Design the guide in which a drilling machine's 79.97 mm quill slides down by 200 mm, for 40 machines a year. Measured up from the head's underside, the head offers an 88 mm bore from 0 to 320 mm with gear oil standing to 330 mm above it; the raised quill ends at 380 mm, and over it the guide must hold an 80 x 10 mm shaft seal; a feed pinion, 55 mm over its tips and 50 mm wide, reaches in at 75 mm with its axis 60 mm from the quill's, a 12 mm key enters at 35 mm, 90 degrees round, and grease arrives at 10 mm, 60 degrees further. Below the head the guide takes an 80 x 88 x 7 mm wiper against chips and coolant and stops the quill's 96 mm nose cap 20 mm under the datum, while the feed's 11 kN acts 35 mm off the quill's axis, through teeth of 20 degrees.

The guide has to stay true, and it has to keep oil above and coolant below apart. Cast iron slides well on a greased steel quill. I turn the bush from continuous-cast bar, hone it to 80 mm and bond it into the head with 0.05 mm of play, because pressing would squeeze its 4 mm wall.

The bush runs on to 395 mm. It stands 65 mm out of the oil, and the shaft seal fits straight into the guide bore above the quill.

With the quill right down, 193 mm of it is still guided. The feed tilts it with 11 kN x 35 mm = 385 N m. The pinion's teeth also push it aside with 11 kN x tan 20° = 4 kN, 8.5 mm below the middle of the guided length, which adds 34 N m. Together they make an edge pressure of about 6 x 419,000 / (80 x 193²) + 4,000 / (80 x 193) = 1.1 MPa.

A flat cut, 50 mm high and 31 mm from the axis, lets the pinion in; its tips come to 32.5 mm. The 100 mm flange, 20 mm thick, houses the wiper and passes the nose cap's stop force into the head instead of the bond.

The part in FreeCAD (millimetres):

```python
"""Quill bush. Bonded into the head, which leaves its honed bore true and seals the oil. Its upper end stands out of the oil and carries the shaft seal.
z counts up from the machine's floor; the head's underside lies at z = 1555."""

import math
import FreeCAD as App
import Part
from FreeCAD import Vector

RUN = 0.05
HEAD_Z = (1555, 2040)
SHELF_TOP = 1875
TOWER_D = 100
QUILL_D = 80
BUSH_D = 88
BUSH_Z = (1535, 1950)
QUILL_KEY_Z = 1590
QUILL_KEY_D = 12
QUILL_WIPER = (80, 88, 7)
QUILL_GREASE_Z = 1565
QUILL_GREASE_ANGLE = 60
FEED_Z = 1630
FEED_PINION_W = 50
BUSH_WINDOW = 31


def about(width, middle=0):
    return middle - width / 2, middle + width / 2


def radial(r, angle, z):
    way = Vector(math.cos(math.radians(angle)), math.sin(math.radians(angle)), 0)
    return App.Placement(way * r + Vector(0, 0, z), App.Rotation(Vector(0, 0, 1), way))


BUSH_INLET = radial(BUSH_D / 2, QUILL_GREASE_ANGLE, QUILL_GREASE_Z)


def block(xs, ys, zs):
    """A box between the given sizes."""
    (x0, x1), (y0, y1), (z0, z1) = xs, ys, zs
    return Part.makeBox(x1 - x0, y1 - y0, z1 - z0, Vector(x0, y0, z0))


def boss(d, zs, place=App.Placement()):
    """A cylinder along the z of its place."""
    cylinder = Part.makeCylinder(d / 2, zs[1] - zs[0], Vector(0, 0, zs[0]))
    return cylinder.transformed(place.toMatrix())


def turned(*profile):
    """A closed profile of (diameter, z), revolved about z."""
    points = [Vector(d / 2, 0, z) for d, z in profile]
    section = Part.Face(Part.makePolygon(points + points[:1]))
    return section.revolve(Vector(0, 0, 0), Vector(0, 0, 1), 360)


def stepped(start, *steps, hole, lead=0.5):
    """A shaft from z = start through steps of (diameter, to z), with a lead-in at both ends, of its hole too."""
    profile, z = [], start
    for d, to in steps:
        profile += [(d, z), (d, to)]
        z = to
    first, last = steps[0][0], steps[-1][0]
    inside = [(hole + 2 * lead, z), (hole, z - lead), (hole, start + lead), (hole + 2 * lead, start)]
    return turned((first - 2 * lead, start), (first, start + lead), *profile[1:-1], (last, z - lead), (last - 2 * lead, z), *inside)


BUSH_HOLES = [
    boss(QUILL_KEY_D + 1, (-6, 0.5), radial(BUSH_D / 2, 0, QUILL_KEY_Z)),
    boss(5, (-6, 0.5), BUSH_INLET),
]

bush = stepped(BUSH_Z[0], (TOWER_D, HEAD_Z[0]), (BUSH_D - RUN, SHELF_TOP), (BUSH_D - 0.5, BUSH_Z[1]), hole=QUILL_D, lead=1)
bush = bush.cut(boss(QUILL_WIPER[1], (BUSH_Z[0], BUSH_Z[0] + QUILL_WIPER[2])))
bush = bush.cut(block(about(BUSH_D), (-BUSH_D, -BUSH_WINDOW), about(FEED_PINION_W, FEED_Z)))  # the pinion reaches the rack here
for hole in BUSH_HOLES:
    bush = bush.cut(hole)

result = bush
Part.show(result)
```
